A wagon's steering pin stands in the flat of a V-shaped support, and its upper end needs a second hold between the V's arms. With the pin's top face as datum, the arms' inner faces are 237.5 mm apart at that level and open upwards at 45° on each side; the pin's end is 16 mm across and midway between them. When one front wheel lifts, 152 Nm of bending in the pin is resisted over the 57 mm between the support's flat and this piece. 10,000 a year are needed, exposed to weather.

The pin's top pushes sideways with 152 / 0.057 = 2.7 kN, straight along the line between the arms. A flat bar takes that as tension and compression: 25 × 4 mm is 100 mm², so 27 MPa even if one side takes it all. The push enters at the bar's underside, 2 mm off its mid-plane, which adds 2.7 kN × 2 mm = 5.4 Nm of bending. Over 25 × 4² / 6 = 67 mm³ that is another 81 MPa if one side takes that too, 108 MPa together. S235, which yields at 235 MPa, is enough.

The 25 mm width leaves 4.5 mm on each side of the 16 mm pin for a fillet weld beneath the bar.

Both ends are bevelled at 45°, the bar being longest at the top, 245.5 mm against 237.5 mm below. It drops between the arms and wedges at the right height, midway between them. Fore and aft it can still slide along the arms, so the welding jig must centre its width over the pin. Cutting the bar with two bevels is the only work, and powder coat follows with the whole frame.

The part in CadQuery (millimetres):

```python
"""Cross strip. The origin is at the bar's middle, so the pin's top face lies at z = -2."""

from math import radians, sin, tan
import cadquery as cq


def sind(a): return sin(radians(a))


def tand(a): return tan(radians(a))


FLAT_W = 25
FLAT_T = 4
HEAVY_T = 6  # thickness of the V-shaped support
V_Z = 166
V_FLAT = 132
V_ANGLE = 45
STRIP_Z = 226
STRIP_L = V_FLAT + (2 * (STRIP_Z - V_Z) + FLAT_T - HEAVY_T) / tand(V_ANGLE) - HEAVY_T / sind(V_ANGLE)
length = STRIP_L
depth = FLAT_T
width = FLAT_W
mitre = 90 - V_ANGLE

top = length + depth * tand(mitre)
bottom = length - depth * tand(mitre)

result = (
    cq.Workplane("XZ")
    .polyline([
        (-bottom / 2, -depth / 2),
        (bottom / 2, -depth / 2),
        (top / 2, depth / 2),
        (-top / 2, depth / 2),
    ])
    .close()
    .extrude(width / 2, both=True)
)
```
